- Houses the two-stage gearing of a robot vacuum's side brush, and carries its motor.
- Datum: output axis and the closed outer face; x toward the motor, z into the case.
- Motor, outside the closed face at x = 39: can 24.4 mm, nose 6.4 mm, two M2 threads 17 mm apart across x.
- Gears: 33.7 mm across at x = 0 and x = 19.5. They need free height from z = 1.8 to 12.4, where a flat cover closes the case.
- The gear at x = 19.5 turns on a fixed 2 mm pin. The output gear has a 4 mm acetal journal at the closed end.
- Mounting posts end at z = 12.4, at (9.75, ±23.5).
- Torque at the output: 0.03 N·m, 0.12 stalled.
- Hair and dust outside; 60,000 a year.

One moulding has to hold three axes in line, so the motor, pin and output bore all sit in the same 1.8 mm floor. PA6 is tough, and gives the acetal journal a dry bearing in a plain 4.15 mm bore.

The side wall is 1.6 mm thick and follows the gears as a belt, with about 1 mm of clearance. The pin is pressed into a 1.94 mm hole, which a small boss outside closes, so the pin can't work through.

Of the three screw bosses for the cover, two stand in the wall's line, and the one at the motor's end stands just inside the wall and joins it. Two ears, 2 mm thick, reach out to the mounting posts. They are 47 mm apart, so the stalled 0.12 N·m puts only 2.6 N on each. All holes lie along the draw, and the mould needs no slides.

CAD program (CadQuery, mm):

```python
"""Brush gear case."""

import math
import cadquery as cq

DRAFT = 0.6  # degrees, on every moulded wall
CLEAR = 3.2  # holes for 2.9 thread-forming screws
SMALL_PILOT = 1.7
CASE_T, CASE_DEPTH = 1.8, 12.4
BRUSH_GEARS = (0.5, 12, 66)  # twice: 30 to 1
BRUSH_STEP = BRUSH_GEARS[0] * (BRUSH_GEARS[1] + BRUSH_GEARS[2]) / 2
BRUSH_COVER_SCREWS, BRUSH_EARS = ((9.75, 17.3), (9.75, -17.3), (49.6, 0)), ((9.75, 23.5), (9.75, -23.5))


def polar(r, angle, about=(0, 0)):
    return about[0] + r * math.cos(math.radians(angle)), about[1] + r * math.sin(math.radians(angle))


def tan(angle):
    return math.tan(math.radians(angle))


def belt(circles, z, grow=0):
    """The line drawn tight round circles (x, y, r), anticlockwise, at height z."""
    pairs = list(zip(circles, circles[1:] + circles[:1]))
    ways = [math.degrees(math.atan2(b[1] - a[1], b[0] - a[0]) - math.acos((a[2] - b[2]) / math.dist(a[:2], b[:2]))) for a, b in pairs]
    line = cq.Workplane("XY", origin=(0, 0, z)).moveTo(*polar(circles[0][2] + grow, ways[-1], circles[0]))
    for k, (a, b) in enumerate(pairs):
        sweep = (ways[k] - ways[k - 1]) % 360
        line = line.threePointArc(polar(a[2] + grow, ways[k] - sweep / 2, a), polar(a[2] + grow, ways[k], a))
        line = line.lineTo(*polar(b[2] + grow, ways[k], b))
    return line.close()


def prism(circles, z0, z1, grow=0):
    """The belt's outline drawn out from z0 to z1; it narrows on the way by the draft."""
    first = belt(circles, z0, grow).val()
    last = belt(circles, z1, grow - abs(z1 - z0) * tan(DRAFT)).val()
    return cq.Workplane(obj=cq.Solid.makeLoft([first, last], True))


def rods(spots, d, z0, z1):
    return cq.Workplane("XY", origin=(0, 0, z0)).pushPoints(spots).circle(d / 2).extrude(z1 - z0)


def posts(spots, d, z0, z1):
    """Round bosses or cored holes, d across at the tip z1, and wider toward the root z0."""
    radii = (d / 2 + abs(z1 - z0) * tan(DRAFT), d / 2)[::1 if z1 > z0 else -1]
    cone = cq.Solid.makeCone(*radii, abs(z1 - z0), cq.Vector(0, 0, min(z0, z1)))
    return cq.Workplane("XY").pushPoints(spots).eachpoint(cone)


RIM = CASE_DEPTH
BRUSH_CAN = (24.4, 18.4, 17, 2, 6.4, 2)
MOTOR_AT = 2 * BRUSH_STEP
MOTOR_HOLE, PIN_HOLE = BRUSH_CAN[4] + 0.2, 1.94

brush_plan = ((0, 0, 19.5), (BRUSH_STEP, 0, 19.6), (2 * BRUSH_STEP, 0, 14.5), (BRUSH_STEP, 0, 19.6))

# An open case with the motor behind its floor
case = (
    prism(brush_plan, RIM, 0)
    .union(posts(BRUSH_COVER_SCREWS, 5.4 - 2 * RIM * tan(DRAFT), RIM, 0))
    .union(rods([(BRUSH_STEP, 0)], 3.3, -0.9, 1))
    .cut(prism(brush_plan, RIM + 1, CASE_T, -1.6))
)

# Bosses for thread-forming screws; the holes are SMALL_PILOT across where the thread bites
case = case.union(posts(BRUSH_COVER_SCREWS, 4.8, CASE_T, RIM)).cut(
    posts(BRUSH_COVER_SCREWS, SMALL_PILOT - 2 * (RIM - CASE_T - 4) * tan(DRAFT), RIM, CASE_T)
)

# The motor's boss and screws, and the blind hole for the gears' pin
case = (
    case.cut(rods([(MOTOR_AT, 0)], MOTOR_HOLE, -1, 3))
    .cut(rods([(MOTOR_AT, s * BRUSH_CAN[2] / 2) for s in (-1, 1)], BRUSH_CAN[5] + 0.2, -1, 3))
    .cut(rods([(BRUSH_STEP, 0)], PIN_HOLE, 0, 3))
)

# The chamfers at the mouths of the holes
case = case.cut(
    cq.Workplane(obj=cq.Solid.makeCone(MOTOR_HOLE / 2 + 0.45, MOTOR_HOLE / 2 - 0.1, 0.55, cq.Vector(MOTOR_AT, 0, -0.1)))
).cut(
    cq.Workplane(obj=cq.Solid.makeCone(PIN_HOLE / 2 - 0.1, PIN_HOLE / 2 + 0.45, 0.55, cq.Vector(BRUSH_STEP, 0, CASE_T - 0.45)))
)

# Ears at the rim, each from its screw to 0.8 of the way out
ears = (
    cq.Workplane("XY", origin=(0, 0, RIM - 2))
    .pushPoints([(x, y * 0.9) for x, y in BRUSH_EARS])
    .slot2D(abs(BRUSH_EARS[0][1]) * 0.2 + 7.4, 7.4, 90)
    .extrude(2)
    .cut(belt(brush_plan, 0, -0.3).extrude(20))
)

result = (
    case.union(ears)
    .cut(rods([(0, 0)], 4.15, -1, 3))
    .cut(rods(BRUSH_EARS, CLEAR, 0, 20))
)
```
